At -0.6 bar, this flexible cup must seal on small, lightly oiled parts, lift 60 g with a factor of two, draw itself 5 mm shorter and hold 5 N of straight pull on a dry plate. It fits by hand, and comes off by hand, on a metal nipple: measured down from the flat face that its top meets, a 5.8 mm stem runs for 4 mm, then a 6.5 mm head for 2.5 mm, with a 1 mm nose radius and a 3.5 mm air bore. The work offers a smooth spot 14 mm across, flat or domed to a 15 mm radius and up to 10 degrees out of level, and the room ends 19 mm below that face and 18 mm across; we need 50,000 a year for a hall at 10 to 50 °C.

Oil rules out silicone, so I use NBR of 55 Shore A, compression moulded round a one-piece core.

The lift needs 1.18 N, which a 5 mm throat just gives. A 12.5 mm lip fits the spot. Its cone slopes 26 degrees against the dome's 23, so the outer land touches first.

One fold plus the lip as a half fold makes the cup 15.5 mm high; a second fold would add 5.2 mm and overrun the room. The cones are about 0.8 mm thick so that they swing. The lip thickens towards the 7.3 mm waist, which keeps it spread under pull. Stroke and pull-off have little margin and need tests.

The 4.6 mm neck bore stretches over the stem and seals. Its shoulder, 4 mm down, catches behind the head, and a countersunk mouth leads the head in. The mould seam stops 0.8 mm above the sealing edge.

The part in CadQuery (millimetres):

```python
"""Bellows cup. NBR cup of 55 Shore A: thick neck, one full fold, waist, and the lip as the half fold.

z = 0 is the sealing edge of the lip; the top of the neck, at z = 15.5, meets the flat face of the nipple.

It hinges at the root, the crest and the waist. Over the stroke the lip flattens, the lower cone turns inside out,
and the upper cone swings up about the root: the crest rises 0.7 and swells to 14.2, out of the lip's way."""

from math import acos, atan2, cos, sin
import cadquery as cq

STEM_LENGTH = 4
CUP_HEIGHT = 15.5
LIP_D = 12.5
LIP_RIM = 0.3  # the mould parts at the top of this rim, clear of the sealing edge
LIP_LAND = 0.4
LIP_RADIUS = 0.5  # a thinner edge does not fill
WAIST_Z = 2.8
WAIST_D = 7.3  # a stout root keeps the lip spread under the pull-off force
WAIST_RADIUS = 0.5
THROAT_Z = 2.5  # slopes the sealing cone 26 degrees, so that an R15 ball (23 degrees there) meets the land first
THROAT_D = 5
THROAT_RADIUS = 1.4
FOLD_Z = 5.9
FOLD_D = 13.4
FOLD_RADIUS = 1.1
CREST_WALL = 1  # thins to 0.8 on either side of the crest
CHAMBER_RADIUS = 0.5
ROOT_Z = 8
ROOT_D = 10
ROOT_RADIUS = 0.6
NECK_D = 10.5
NECK_STRAIGHT = 4
NECK_BORE_D = 4.6  # as moulded: it is stretched onto the stem and seals there
NECK_MOUTH_D = 5.8
POCKET_D = 5.6  # as moulded: it is stretched round the head
CEILING_Z = 8.6  # the air above and below the waist adds up to the stroke
CEILING_RADIUS = 0.5
SEAM_WIDTH = 0.2
SEAM_HEIGHT = 0.05
CATCH_Z = CUP_HEIGHT - STEM_LENGTH


def flank(start, start_radius, end, end_radius):
    """The ends of the straight flank between two bends, given by their centres; a radius is negative in a hollow bend."""
    span = end - start
    angle = atan2(span.y, span.x) + acos((end_radius - start_radius) / span.Length)
    inward = cq.Vector(cos(angle), sin(angle))
    return (start - inward * start_radius).toTuple()[:2], (end - inward * end_radius).toTuple()[:2]


rim = cq.Vector(LIP_D / 2 - LIP_RADIUS, LIP_RIM)
waist = cq.Vector(WAIST_D / 2 + WAIST_RADIUS, WAIST_Z)
throat = cq.Vector(THROAT_D / 2 + THROAT_RADIUS, THROAT_Z)
fold = cq.Vector(FOLD_D / 2 - FOLD_RADIUS, FOLD_Z)
chamber = cq.Vector(FOLD_D / 2 - CREST_WALL - CHAMBER_RADIUS, FOLD_Z)
root = cq.Vector(ROOT_D / 2 + ROOT_RADIUS, ROOT_Z)
ceiling = cq.Vector(POCKET_D / 2 + CEILING_RADIUS, CEILING_Z)

# Outside: lip, waist, fold and the slightly barrelled neck
lip = flank(rim, LIP_RADIUS, waist, -WAIST_RADIUS)
lower = flank(waist, -WAIST_RADIUS, fold, FOLD_RADIUS)
upper = flank(fold, FOLD_RADIUS, root, -ROOT_RADIUS)
barrel_rise = (NECK_D - ROOT_D) / 2
barrel_length = CUP_HEIGHT - NECK_STRAIGHT - ROOT_Z
barrel_radius = (barrel_rise**2 + barrel_length**2) / (2 * barrel_rise)  # runs tangent into the straight neck
outside = (
    cq.Workplane("XZ")
    .moveTo(0, 0)
    .lineTo(LIP_D / 2, 0)
    .lineTo(LIP_D / 2, LIP_RIM)
    .tangentArcPoint(lip[0], relative=False)
    .lineTo(*lip[1])
    .tangentArcPoint(lower[0], relative=False)
    .lineTo(*lower[1])
    .tangentArcPoint(upper[0], relative=False)
    .lineTo(*upper[1])
    .tangentArcPoint((ROOT_D / 2, ROOT_Z), relative=False)
    .radiusArc((NECK_D / 2, CUP_HEIGHT - NECK_STRAIGHT), -barrel_radius)
    .lineTo(NECK_D / 2, CUP_HEIGHT)
    .lineTo(0, CUP_HEIGHT)
    .close()
)
cup = outside.revolve(360, (0, 0), (0, 1))

# Seam of the mould's jaws, down both sides from the neck to the back of the lip
jaws = (
    cq.Workplane("XY", origin=(0, 0, LIP_RIM + LIP_RADIUS))
    .box(2 * FOLD_D, FOLD_D, CUP_HEIGHT - LIP_RIM - LIP_RADIUS, centered=(True, True, False))
)
seam = (
    outside.toPending()
    .offset2D(SEAM_HEIGHT)
    .extrude(SEAM_WIDTH / 2, both=True)
    .intersect(jaws)
    .rotate((0, 0, 0), (0, 0, 1), 90)
)
seam = seam.union(seam.rotate((0, 0, 0), (0, 0, 1), 180))
cup = cup.union(seam)

# Inside: sealing cone, throat, chamber of the fold, and the pocket whose shoulder catches the head
lip = flank(cq.Vector(LIP_D / 2 - LIP_LAND, 0), 0, throat, -THROAT_RADIUS)
lower = flank(throat, -THROAT_RADIUS, chamber, CHAMBER_RADIUS)
upper = flank(chamber, CHAMBER_RADIUS, ceiling, -CEILING_RADIUS)
inside = (
    cq.Workplane("XZ")
    .moveTo(0, 0)
    .lineTo(*lip[0])
    .lineTo(*lip[1])
    .tangentArcPoint(lower[0], relative=False)
    .lineTo(*lower[1])
    .tangentArcPoint(upper[0], relative=False)
    .lineTo(*upper[1])
    .tangentArcPoint((POCKET_D / 2, CEILING_Z), relative=False)
    .lineTo(POCKET_D / 2, CATCH_Z)
    .lineTo(0, CATCH_Z)
    .close()
    .revolve(360, (0, 0), (0, 1))
)
cup = cup.cut(inside)

# Neck bore with a lead-in for the head
cup = (
    cup.copyWorkplane(cq.Workplane("XY", origin=(0, 0, CUP_HEIGHT)))
    .cskHole(NECK_BORE_D, NECK_MOUTH_D, 60)
)

result = cup
```
